This is the floor of a 48 kg benchtop analyser, 440 mm wide and 610 mm deep, with its edge in view. It stands on four rubber feet, 38 mm wide, with M8 studs 12 mm long. Positions are in mm from the centre line and the front edge. M4 screws from below hold two side frames (±204.5; 40, 305, 585), six shelf pillars (±126; 40, 360, 562) and a power supply (-80 and 70; 410 and 490). Pressed 5 mm grooved pins locate the side covers (±204.5; 90, 480). M4 earth studs stand at (160, 590), (±186, 570) and (-165, 510), and an M3 cable clip screw at (163, 240). Cooling air enters under a 230 x 182 filter centred at (0, 170). The housing's vertical corners have a radius of 20 in front and 3 behind. We need 100 a year.

The base is one plate of 6061-T6, milled from one side and powder coated. Every feature goes straight through, so it needs no second set-up.

It is 13 mm thick, which takes the whole 12 mm foot stud in thread. The feet stand at ±150 mm, 68 mm from the front and rear edges. Taken as a beam over that 474 mm span with all 480 N in the middle, the plate without its slots sags 480 × 474³ / (48 × 69 000 × 80 600) = 0.19 mm.

Ten slots of 160 x 10 mm let in the air: about 158 cm², all under the filter. The 12 mm webs between them keep the plate stiff. Frame, pillar and supply holes are 4.5 mm for clearance. The pin holes are drilled to 5 mm, and the stud and clip holes are tapped.

CAD program (build123d, mm):

```python
"""Base."""

from build123d import *

HALF = 220
DEPTH = 610
BASE_T = 13
CORNER_R = 20
SHEET = 1.5
BEND_R = 1.5
FEET = [(x, y) for x in (-150, 150) for y in (68, DEPTH - 68)]
SIDES = (-1, 1)
FRAME_T = 8
COVER_POST = 10
FRAME_OUT = HALF - SHEET - COVER_POST
FRAME_X = FRAME_OUT - FRAME_T
EDGE_X = FRAME_X + FRAME_T / 2
FRAME_FEET = (40, 305, 585)
COVER_FEET = (90, 480)
COVER_PINS = [(s * EDGE_X, y) for s in SIDES for y in COVER_FEET]
SHELF_PILLARS = [(x, y) for x in (-126, 126) for y in (40, 360, 562)]
SUPPLY_AT = (-5, 450)
SUPPLY_SCREWS = [(x, y) for x in (-75, 75) for y in (-40, 40)]
EARTH_STUDS = [(160, 590), (-186, 570), (186, 570), (-165, 510)]
AIR_INLET = (0, 170)
FLOOR_CLIP = (172, 240)
CLIP_EAR = 9
CUT = Mode.SUBTRACT


def moved(points, *centres):
    return [(u + x, v + y) for u, v in centres for x, y in points]


def patch(u, v, r=0, mode=Mode.ADD):
    with Locations((sum(u) / 2, sum(v) / 2)):
        size = abs(u[1] - u[0]), abs(v[1] - v[0])
        RectangleRounded(*size, r, mode=mode) if r else Rectangle(*size, mode=mode)


def pierce(points, d):
    with Locations(*points):
        Circle(d / 2, mode=CUT)


with BuildPart() as base:
    with BuildSketch() as plan:
        patch((-HALF, HALF), (0, DEPTH))
        fillet(plan.vertices().group_by(Axis.Y)[0], CORNER_R)
        fillet(plan.vertices().group_by(Axis.Y)[-1], BEND_R + SHEET)
        with Locations(AIR_INLET), GridLocations(22, 0, 10, 1):
            SlotOverall(160, 10, rotation=90, mode=CUT)  # air inlet
        pierce(FEET, 8)
        pierce(EARTH_STUDS, 4)
        pierce([(FLOOR_CLIP[0] - CLIP_EAR, FLOOR_CLIP[1])], 3)
        pierce(COVER_PINS, 5)
        pierce([(s * EDGE_X, y) for s in SIDES for y in FRAME_FEET] + SHELF_PILLARS + moved(SUPPLY_SCREWS, SUPPLY_AT), 4.5)
    extrude(amount=BASE_T)

result = base.part
```
